The right half of a toy pony's body is both its skin and its frame. Datum: the leg crank's axis on the seam plane; x forward, z up. The leg gearbox, its face 7 mm from the seam, has 2.62 mm locating holes at (-12, 12.5) and (11.5, 14). The legs pivot at (±19, -6) on hubs 8.4 mm across and swing 13 degrees each way. Each has two lugs at radii of 6.4 to 9 mm, 40 degrees wide, which should take the load when a hoof 40 mm from the pivot is pushed with 20 N. A carrying shaft bolts on 24 mm from the seam, with a screw at (-1.3, 4.5) and 3.02 mm holes at (-6.9, 5) and (3.7, 1.2). An 8 mm wide wing tongue beats out above the crank. The left half has screw posts at (36, 43.5), (37.3, 6.5) and (-30.5, 7). Its 2.45 mm pegs reach into this half through the mane's 2.4 mm tabs at (29.1, 40.1) and (47.5, 54.9), the tail's 2.4 mm tab at (-26.5, 15) and the plume's 5 mm tab at (58.5, 53); a fifth, at (76, 29.5), joins the muzzle. The saddle's two hooks, 5 mm wide, catch under the back at (-16.5, 20.75) and (7.5, 20.75). 100,000 a year.

A sculpted skin that also holds a gearbox wants stiffness, a good surface and one direction of draw. ABS with a 1.5 mm wall, injection moulded and drawn sideways off the seam, gives most of that; the skin has 2 degrees of draft. The ear is the exception to the single draw: it leans out from the crown and shuts in a notch about 2.7 mm deep, which neither mould half can reach. So the mould has a slide there that draws upward; it adds to the mould's price and leaves a fine line round the ear's root.

The surface rules out solid lumps: posts 4 to 5 mm thick would show as sinks in the 1.5 mm skin, and so would a shaft's pad solid for 5 mm. So the peg holes run on to 1.5 mm from the outside, which leaves tubes with walls of about 1.2 mm; these can still show as faint rings. The gearbox's two posts are crosses of 1 mm ribs, 6 mm wide, that run on as their pegs, 2.4 mm across, so that no peg overhangs its post and locks in the mould. The pad is cored from inside to 2 mm walls, round a 4.6 mm post that keeps the screw's 5 mm of thread. The hind leg's recess takes a corner of the pad, so the core is cut aslant there; a square one would break into the recess.

The legs swing in recesses whose floor is 1.32 mm thick, with 8.62 mm bearing holes. Beside each hole, two windows let the lugs move 14.2 degrees each way. The crank uses only 13, so a forced leg comes to bear on this wall once play and flex in its drive are taken up. The push gives 800 / (2 x 7.7) = 52 N on each lug, or 15 MPa on a face of 2.6 x 1.32 mm.

Two posts with 2.4 mm pegs locate the gearbox, so pivots and crank keep their distances. Outside, a flat pad with two 2.8 mm pegs takes the shaft's load and leaves its screw only to clamp. Three deep wells let the seam screws in from this side, so the left half shows none.

The model, in CadQuery:

```python
"""Horse right. The brief's datum, the crank's axis on the seam plane, lies at x 128.5, y 0, z 48.5 here.
The half is built toward +y and mirrored to -y at the end."""

import cadquery as cq
from math import acos, atan2, copysign, cos, degrees, dist, pi, radians, sin, sqrt, tan

DRAFT, RIB_DRAFT, SKIN_DRAFT = 1, 0.6, 2
PILOT, BOSS, CLEAR, WELL, WELL_BOSS, PIN_DRAFT = 1.95, 4.6, 2.5, 5, 7.4, 0.7   # PILOT: at the mouth of its tapered hole
PEG, PEG_POST, PLAY = 2.4, 4.8, 0.22                    # PLAY: on the diameter, between two mouldings
LEAD_IN = 0.3
TORSO = [(110, 72, 110, 32.4, 20, 2.6), (119, 71.4, 119, 32, 20.4, 2.7), (128, 70.8, 130, 32, 20.5, 2.7), (136, 71.3, 146, 32.2, 20.5, 2.7),
         (140, 73, 161, 35.3, 19.8, 2.5), (142, 74.3, 170.4, 45, 18, 2.25), (143.5, 76, 171.6, 57, 15.8, 2.25), (145.4, 79, 171.6, 67, 14, 2.4),
         (150.6, 89, 176, 77, 13.6, 2.3), (156.6, 100.4, 180, 88, 13, 2.3), (163.6, 108, 182, 97, 11.5, 2.2)]
HEAD = [(177, 110.6, 176, 70.5, 18.3, 2.4), (183, 111, 181, 70.8, 18.5, 2.4), (189, 109, 186, 72, 17.4, 2.4), (194.6, 102.5, 190, 72.6, 15.3, 2.25),
        (199, 94, 193, 72.4, 12.8, 2.25), (203.6, 88, 196.5, 71, 11.4, 2.4), (208, 85.6, 200, 68.8, 11.5, 2.6), (211, 83.8, 202.6, 68.4, 11.5, 2.7)]
SCARF = [(141.2, 71.3, 168.4, 43.8, 17, 2.25), (140, 73.3, 171.8, 44.4, 19.2, 2.15), (140.4, 74.6, 173.6, 47.8, 19, 2.1), (141, 75.3, 173.2, 51.6, 18.1, 2.1),
         (141.5, 75.8, 173.7, 54.8, 17.9, 2.1), (142, 76.3, 173, 58, 16.8, 2.15), (142.5, 76.8, 173.4, 60.6, 16.8, 2.15),
         (143, 77.3, 172.8, 62.6, 15.9, 2.2), (143.6, 77.9, 173.3, 64.6, 16.1, 2.2), (147, 79.8, 170.4, 67, 13, 2.4)]
EAR_AT, EAR_LEAN = (175.5, 12.2, 103), 15
EAR = [(4.6, 1, -4.6, 1, 2.1, 2.4), (4.7, 7, -4.7, 7, 2.2, 2.4), (4.3, 11, -4.3, 11, 2.1, 2.3)]
CHEEK_STRAP = [(184.8, -1.5, 110.8), (184.7, 4.5, 110.4), (183, 10.6, 108), (176.8, 15.4, 101.4), (171.9, 16, 92), (171.6, 15.5, 83), (174.2, 11.4, 75), (176.4, 5, 71.2),
               (176.7, -1.5, 70.6)]
HORSE_SCREWS = [(164.5, 92), (165.8, 55), (98, 55.5)]
MANE_PEGS, TAIL_PEG, PLUME_PEG, MUZZLE_PEG = [(157.6, 88.6), (176, 103.4)], (102, 63.5), (187, 101.5), (204.5, 78)
HORSE_WALL, TAB, PLUME_TAB = 1.5, 2.4, 5                # the tabs in the seam: of mane and tail, and of the plume, which stands free
MANE_HALF, MANE_SLOT = 4.4, [(138, 79.5), (149.6, 78.1), (158.7, 95.6), (166, 104.5), (181.7, 107.3), (181.7, 122), (138, 122)]
HOOKS = [(112, -1), (136, 1)]                           # the saddle's hooks: x of the edge caught, the barb's way
HOOK_W, HOOK_T, HOOK_BARB, HOOK_Z = 5, 1.2, 0.5, (67.7, 69.25, 72.2, 86)   # z: tip, catch, top of the neck, above the root
FORE = (147.5, 42.5)
HIND = (109.5, 42.5)
POCKETS = [(FORE, 11.3), (HIND, 14.1)]
POCKET_Y = 14.2
POCKET_WALL = 1.32
LEVER_HUB = 8.4
STOP_R, STOP_AT, STOP_ARC, STOP_SWING = (6.4, 9), (35, 145), 40, 14.2   # two lugs of each leg in windows of the horse; the crank swings it 13 degrees
CRANK = (128.5, 48.5)
BOX_IN = 5.7
BOX_OUT = 7
BOX_POSTS = [(116.5, 61), (140, 62.5)]
TONGUE = (8, 2.6, 7)
SHAFT_Y = 24
HITCH = (127.2, 53)
WIRE_HOLE = (132.4, 53.8)
HITCH_PEGS, HITCH_PEG_D = [(121.6, 53.5), (132.2, 49.7)], 2.8
PAD_CORE = [(121.4, 54), (132.8, 54), (132.8, 49.5), (124.4, 49.5)]   # leaves 2 mm to the pad's edges and, aslant, to the hind leg's recess


def group(shapes):
    """Several solids as one tool."""
    return cq.Workplane().newObject(list(shapes))


def yrod(at, y0, y1, d, draft=0.0):
    """A round post or hole along y from y0 to y1, d across at y0, narrowing toward y1 by its draft."""
    start, way, long = cq.Vector(at[0], y0, at[1]), cq.Vector(0, copysign(1, y1 - y0), 0), abs(y1 - y0)
    if draft:
        return cq.Solid.makeCone(d / 2, d / 2 - long * tan(radians(draft)), long, start, way)
    return cq.Solid.makeCylinder(d / 2, long, start, way)


def slab(x0, x1, y0, y1, z0, z1):
    return cq.Solid.makeBox(x1 - x0, y1 - y0, z1 - z0, cq.Vector(x0, y0, z0))


def ball(at, d):
    place = cq.Plane(origin=at, xDir=(0, -1, 0), normal=(0.6, 0, 0.8)).location
    return cq.Solid.makeSphere(d / 2, cq.Vector(0, 0, 0), cq.Vector(0, 0, 1), -90, 90, 360).moved(place)


def oblong(u0, u1, v0, v1):
    return [(u0, v0), (u1, v0), (u1, v1), (u0, v1)]


def polar(at, r, angle):
    return (at[0] + r * cos(radians(angle)), at[1] + r * sin(radians(angle)))


def inset(corners, by):
    """The polygon with every side moved inward."""
    pts = [cq.Vector(p[0], p[1]) for p in corners]
    turn = copysign(1, sum(a.cross(b).z for a, b in zip(pts, pts[1:] + pts[:1])))
    out = []
    for k, (p, given) in enumerate(zip(pts, corners)):
        before, after = p - pts[k - 1], pts[(k + 1) % len(pts)] - p
        m, n = (cq.Vector(-w.y, w.x).normalized() * turn for w in (before, after))
        q = p + (m + n) * (by / (1 + m.dot(n)))
        bulges = before.cross(after).z * turn > 0
        out.append((q.x, q.y, *(max(r - by if bulges else r + by, 0.2) for r in given[2:])))
    return out


def outline(corners, y):
    """A closed wire at y through corners (x, z) or (x, z, radius)."""
    pts, arcs = [cq.Vector(p[0], p[1]) for p in corners], []
    for k, (p, given) in enumerate(zip(pts, corners)):
        a, b = (pts[k - 1] - p).normalized(), (pts[(k + 1) % len(pts)] - p).normalized()
        half, r = acos(a.dot(b)) / 2, sum(given[2:])
        arcs.append([p + a * (r / tan(half)), p + (a + b).normalized() * (r / sin(half) - r), p + b * (r / tan(half))] if r else [p])
    edges = []
    for arc, after in zip(arcs, arcs[1:] + arcs[:1]):
        if len(arc) == 3:
            edges.append(cq.Edge.makeThreePointArc(*arc))
        edges.append(cq.Edge.makeLine(arc[-1], after[0]))
    return cq.Wire.assembleEdges(edges).moved(cq.Plane(origin=(0, y, 0), xDir=(1, 0, 0), normal=(0, -1, 0)).location)


def prism(corners, a, b, draft=0.0):
    """The outline carried from y = a to y = b, narrowing toward b by its draft."""
    first = outline(corners, a)
    if draft:
        return cq.Solid.makeLoft([first, outline(inset(corners, abs(b - a) * tan(radians(draft))), b)], True)
    return cq.Solid.extrudeLinear(first, [], cq.Vector(0, b - a, 0))


def turned(at, section):
    """A solid of revolution about y, from corners (r, y)."""
    return cq.Workplane("XY", origin=(at[0], 0, at[1])).polyline(section).close().revolve(360, (0, 0, 0), (0, 1, 0)).val()


def ybore(at, y0, y1, d, lead=LEAD_IN):
    """A hole from its mouth at y0, which has a lead-in, to y1."""
    return turned(at, [(0, y0), (d / 2 + lead, y0), (d / 2, y0 + copysign(lead, y1 - y0)), (d / 2, y1), (0, y1)])


def ypeg(at, y0, y1, d, lead=LEAD_IN):
    """A peg with a lead-in at its end y1."""
    return turned(at, [(0, y0), (d / 2, y0), (d / 2, y1 - copysign(lead, y1 - y0)), (d / 2 - lead, y1), (0, y1)])


def sector(at, radii, angle, arc, y0, y1):
    """A part of a ring about y, its middle at this angle."""
    x, z = at
    return (cq.Workplane("XY", origin=(x, 0, z)).polyline(oblong(*radii, y0, y1)).close()
            .revolve(arc, (0, 0, 0), (0, -1, 0))
            .rotate((x, 0, z), (x, -1, z), angle - arc / 2).val())


def along(rows, count):
    """Rows at even steps on curves that pass through the given ones and never overshoot them."""
    steps = [max(dist(a[:2], b[:2]), dist(a[2:4], b[2:4]), abs(a[4] - b[4])) for a, b in zip(rows, rows[1:])]
    rates = [[(v - u) / h for u, v in zip(a, b)] for a, b, h in zip(rows, rows[1:], steps)]
    slopes = [rates[0], *([2 * p * q / (p + q) if p * q > 0 else 0 for p, q in zip(a, b)] for a, b in zip(rates, rates[1:])), rates[-1]]
    out = []
    for i in range(count):
        s, k = i * sum(steps) / (count - 1), 0
        while k < len(steps) - 1 and s > steps[k]:
            s, k = s - steps[k], k + 1
        t, h = s / steps[k], steps[k]
        out.append([(1 + 2 * t) * (1 - t) ** 2 * a + t * (1 - t) ** 2 * h * p + t * t * (3 - 2 * t) * b + t * t * (t - 1) * h * q
                    for a, b, p, q in zip(rows[k], rows[k + 1], slopes[k], slopes[k + 1])])
    return out


def arch(xa, za, xb, zb, high, full, spans=12):
    """Even steps on an arch from a to b over the plane y = 0. full: 2 is an ellipse, 4 nearly square."""
    a, b = cq.Vector(xa, 0, za), cq.Vector(xb, 0, zb)
    fine = [(a + b) * 0.5 + (a - b) * (0.5 * copysign(abs(cos(t)) ** (2 / full), cos(t))) + cq.Vector(0, high * round(sin(t), 9) ** (2 / full), 0)
            for t in (pi * k / 120 for k in range(121))]
    run = [0.0]
    for p, q in zip(fine, fine[1:]):
        run.append(run[-1] + (q - p).Length)
    points = [a]
    for k in range(1, spans):
        s = run[-1] * k / spans
        i = sum(r <= s for r in run) - 1
        points.append(fine[i] + (fine[i + 1] - fine[i]) * ((s - run[i]) / (run[i + 1] - run[i])))
    return [*points, b]


def closing(row, inner, depth):
    """Rows that round a body off over depth beyond its last row."""
    if not depth:
        return []
    a, b = cq.Vector(*row[:2]), cq.Vector(*row[2:4])
    mid, out = (a + b) * 0.5, cq.Vector(a.y - b.y, b.x - a.x).normalized()
    out = out * copysign(depth, out.dot(mid - (cq.Vector(*inner[:2]) + cq.Vector(*inner[2:4])) * 0.5))
    rows = []
    for f in (0.92, 0.78, 0.6, 0.4, 0.16):
        p, q = (mid + (foot - mid) * f + out * sqrt(1 - f * f) for foot in (a, b))
        rows.append((p.x, p.y, q.x, q.y, row[4] * f, 2 + (row[5] - 2) * f))
    return rows


def sculpt(rows, ends=(0, 0), wall=0.0, count=24):
    """A sculpted half body on the plane y = 0, with draft all round, lofted through arches: (x, z of one foot, x, z of the other,
    height, fullness). ends: how deeply each end is rounded off. With wall: the room inside it, which reaches just past the plane."""
    rows = closing(rows[0], rows[1], ends[0])[::-1] + list(rows) + closing(rows[-1], rows[-2], ends[1])
    grid, wires = [arch(*row) for row in along(rows, count)], []
    lean, last = tan(radians(SKIN_DRAFT)), count - 1
    turn = copysign(1, (grid[1][6] - grid[0][6]).cross(grid[0][7] - grid[0][5]).y)
    for i, line in enumerate(grid):
        before, after, points = grid[max(i - 1, 0)], grid[min(i + 1, last)], []
        axis = (line[-1] - line[0]).cross(cq.Vector(0, 1, 0)).normalized()
        axis = axis * (copysign(1, axis.dot(after[6] - before[6])) * (1 if i else -1))
        for j, p in enumerate(line):
            across = line[j + 1] - line[j - 1] if 0 < j < 12 else cq.Vector(0, 1 if j == 0 else -1, 0)
            normal = (after[j] - before[j]).cross(across).normalized() * turn
            q = p - normal * wall - cq.Vector(normal.x, 0, normal.z) * (p.y * lean)
            points.append(q - axis * (axis.dot(q - line[0]) + wall + q.y * lean) if i in (0, last) else q)
        feet = [points[k] - (points[k + step] - points[k]) * max(1, 0.6 / points[k + step].y) for k, step in ((0, 1), (12, -1))]
        wires.append(cq.Wire.assembleEdges([cq.Edge.makeSpline([feet[0], *points, feet[1]], parameters=list(range(15))),
                                            cq.Edge.makeLine(feet[1], feet[0])]))
    return cq.Solid.makeLoft(wires).cut(slab(-300, 300, -50, -0.2 if wall > 0 else 0, -300, 300)).Solids()[0]


def landing(skin, p, way):
    """The outermost point of the skin on the line through p, and the skin's normal there."""
    start = p - way * 60
    inside = cq.Edge.makeLine(start, p + way * 60).intersect(skin)
    hit = max((v.Center() for v in inside.Vertices()), key=lambda q: q.dot(way))
    return hit, skin.facesIntersectedByLine(start, way)[-1].normalAt(hit)


def cord(skin, path, width, proud, centre=None, strands=0, pointed=True, curve=999):
    """A raised cord on a surface, leaning so that it draws along y, or a groove if proud is negative. path: points (x, z) laid on along y,
    or (x, y, z) laid on from centre. strands: it is a twisted rope. pointed: its ends run out. curve: the surface's radius across it."""
    count, foot = 4 * strands + 1 if strands else 3 * len(path) + 2, copysign(0.3, proud)
    guide = cq.Edge.makeSpline([cq.Vector(*p) if centre else cq.Vector(p[0], 0, p[1]) for p in path])
    spots, wires = [], []
    for k in range(count):
        p = guide.positionAt(k / (count - 1))
        way = (p - cq.Vector(*centre)).normalized() if centre else cq.Vector(0, 1, 0)
        spots.append(landing(skin, p, way))
    for k, (p, normal) in enumerate(spots):
        ahead = (spots[min(k + 1, count - 1)][0] - spots[max(k - 1, 0)][0]).normalized()
        twist = max(normal.y, 0) if strands else 0
        size = max(sin(pi * k / (count - 1)), 0.02) ** 0.4 if pointed else 1
        across, high = normal.cross(ahead).normalized(), proud - 0.4 * twist * (1 + cos(k * pi / 2))
        flat = cq.Vector(across.x, 0, across.z).normalized()
        up, sag = (normal - flat * flat.dot(normal)).normalized(), normal * ((width * size) ** 2 / (8 * curve))
        top = [p + ((across + ahead * (0.5 * twist)) * (width / 2 * u) + up * ((high + foot) * v)) * size - up * foot - sag * (u * u)
               for u, v in ((-1, 0), (-0.6, 0.7), (0, 1), (0.6, 0.7), (1, 0))]
        under = [top[-1], p - up * (foot * (1 + size)) - sag, top[0]]
        wires.append(cq.Wire.assembleEdges([cq.Edge.makeSpline(top, parameters=list(range(5))), cq.Edge.makeSpline(under, parameters=[0, 1, 2])]))
    return cq.Solid.makeLoft(wires)


def bearing_of(a, b):
    return degrees(atan2(b[1] - a[1], b[0] - a[0]))


def leg_pocket(pivot, r, y, grow=0.0):
    """The recess in which a leg swings."""
    x, z = pivot
    tall = (r + grow) / sin(radians(9))
    return prism([(x, z + tall, r + grow), *((x + s * (tall + 18) * tan(radians(9)), z - 18) for s in (-1, 1))], y + 12, y, DRAFT)


def horse_skin():
    head, middle = sculpt(HEAD, (12, 5), count=32), (184, 0, 90)
    wide = head.fuse(head.mirror("XZ"))
    half_ear = sculpt(EAR, (4.5, 5), count=20)
    hollow = cord(half_ear, [(0, 3.4), (0, 8.6), (0, 14)], 5.6, -0.6, curve=12)
    ear = (cq.Workplane(obj=half_ear.fuse(half_ear.mirror("XZ")))
           .cut(hollow)                                 # a slide that draws upward forms the notch behind it
           .rotate((0, 0, 0), (1, 0, 0), -EAR_LEAN)
           .translate(EAR_AT))
    return (
        cq.Workplane(obj=sculpt(TORSO, (19, 7), count=38))
        .union(head)
        .union(sculpt(SCARF, count=32))
        .union(ear)
        .union(cord(wide, CHEEK_STRAP, 5.8, 1.9, middle, 17, False, 10))
        .union(cord(wide, [(203, -1.5, 89), (202.2, 6, 87.5), (199.6, 11.5, 83), (196.6, 12, 77), (194.6, 7, 72.6), (194.2, -1.5, 71.6)],
                    5.4, 1.6, (198, 0, 80), 9, False, 30))
        .union(cord(head, [(171, 86), (179, 85.8), (187, 85), (194, 82.6), (199, 79.5)], 3.8, 1.1, curve=12))
        .union(cord(head, [(178.6, 92.6), (184, 93.4), (189, 93.6), (194, 92.4)], 10, 0.55, curve=13))       # eye
        .union(cord(head, [(207, 79.6), (208.9, 81), (210.8, 81.2)], 4, 0.6, curve=5))                    # nostril
        .union(ball((174, 16.6, 89.6), 5.8))                                                       # rosette
        .union(ball((194.2, 11, 78.6), 6.2))                                                     # bit ring
        .cut(cord(wide, [(202.6, 11.5, 75.5), (204.4, 9.5, 72.8), (206, 5.5, 71), (206.6, -1.5, 70.5), (206, -5.5, 71)], 2, -0.6, (204, 0, 78)))   # mouth
        .cut(slab(0, 300, -20, 0, 0, 200))
        .union(prism([(u, v, 2.3) for u, v in oblong(HITCH_PEGS[0][0] - 2.4, WIRE_HOLE[0] + 2.4, HITCH_PEGS[1][1] - 2.2, HITCH[1] + 3)],
                     19.2, SHAFT_Y, DRAFT))
        .cut(group(leg_pocket(at, r + 0.2, POCKET_Y) for at, r in POCKETS))
    )


def horse_room():
    return (
        cq.Workplane(obj=sculpt(TORSO, (19, 7), HORSE_WALL, 38))
        .union(sculpt(HEAD, (12, 5), HORSE_WALL, 32))
        .cut(group(leg_pocket(at, r + 0.2, POCKET_Y - POCKET_WALL, POCKET_WALL) for at, r in POCKETS))
    )


def tab(peg, toward, grow=0.0):
    """The outline of a tab with an eye on a peg."""
    way = bearing_of(peg, toward)
    return [(*polar(polar(peg, -2.9, way), 2.7 + grow, way + s), 2.4) for s in (90, -90)] + [polar(toward, 2.7 + grow, way + s) for s in (-90, 90)]


def seam_tabs():
    """The peg, root and thickness of each tab."""
    return [(MANE_PEGS[0], (152.8, 91), TAB), (MANE_PEGS[1], (175.1, 109.2), TAB), (TAIL_PEG, (93.6, 70.6), TAB), (PLUME_PEG, (192.6, 108.6), PLUME_TAB)]


def seam_slots():
    """Where the mane, the tabs of tail and plume, and the saddle's hooks pass through the seam."""
    return [prism(MANE_SLOT, -1, MANE_HALF + 0.1, RIB_DRAFT), *(prism(tab(at, to, 0.1), -1, (thick + PLAY) / 2) for at, to, thick in seam_tabs()[2:]),
            *(prism(oblong(x, x - s * (HOOK_T + HOOK_BARB + 1.6), 68, 74), -1, HOOK_W / 2 + 0.2, RIB_DRAFT) for x, s in HOOKS)]


def peg_post(at, y):
    """A post from the skin to y for a peg of the left half. Its hole runs on to the skin, which would sink over a solid post."""
    return yrod(at, 22, y, PEG_POST + 0.2, RIB_DRAFT).cut(yrod(at, 0, 23, PEG + PLAY + 0.05, PIN_DRAFT))


def box_post(at):
    """Two crossed ribs that end on the gearbox's face; their middle runs on as the peg, so that nothing overhangs."""
    x, z = at
    ribs = [prism(oblong(x - u, x + u, z - v, z + v), 22, BOX_IN - 1, RIB_DRAFT) for u, v in ((3.05, 0.55), (0.55, 3.05))]
    return ribs[0].fuse(ribs[1]).intersect(yrod(at, 23, BOX_OUT + 0.03, 8).fuse(ypeg(at, BOX_OUT + 0.5, BOX_IN - 0.4, PEG)))


room = (
    horse_room()
    .cut(group(yrod(at, 22, 0, WELL_BOSS + 0.5, RIB_DRAFT) for at in HORSE_SCREWS))
    .cut(group(peg_post(at, (thick + PLAY) / 2) for at, _, thick in seam_tabs()))
    .cut(peg_post(MUZZLE_PEG, 0))
    .cut(group(prism(oblong(x - 0.2 * s, x + 1.4 * s, HOOK_Z[1], 74), 14, -1, RIB_DRAFT) for x, s in HOOKS))   # lands for the saddle's hooks
    .cut(group(box_post(at) for at in BOX_POSTS))
)

half = (
    horse_skin()
    .cut(room)
    .cut(group(ybore(at, POCKET_Y - POCKET_WALL - 0.05, 16, LEVER_HUB + PLAY) for at in (FORE, HIND)))
)
for angle in STOP_AT:                            # the ends of these windows stop a leg that is forced
    half = half.cut(group(sector(at, (STOP_R[0] - 0.3, STOP_R[1] + 0.3), angle, STOP_ARC + 2 * STOP_SWING, 12, 15) for at in (FORE, HIND)))
half = (
    half
    .cut(prism(oblong(CRANK[0] - TONGUE[0] / 2 - 0.55, CRANK[0] + TONGUE[0] / 2 + 0.55, 61.4, 76), 22, -1, RIB_DRAFT))
    .cut(group(seam_slots()))
    .cut(prism(PAD_CORE, 17, SHAFT_Y - 2, RIB_DRAFT).cut(yrod(HITCH, SHAFT_Y - 1, 16, BOSS + 0.1, RIB_DRAFT)))   # cores the pad round its screw
    .cut(yrod(HITCH, SHAFT_Y, 16.5, PILOT, PIN_DRAFT))
    .union(group(yrod(at, SHAFT_Y - 0.5, SHAFT_Y + 2, HITCH_PEG_D) for at in HITCH_PEGS))
    .cut(group(yrod(at, 24, 1.8, WELL + 0.4, 0.55) for at in HORSE_SCREWS))
    .cut(group(yrod(at, -1, 2, CLEAR) for at in HORSE_SCREWS))
)

result = half.mirror("XZ")
```
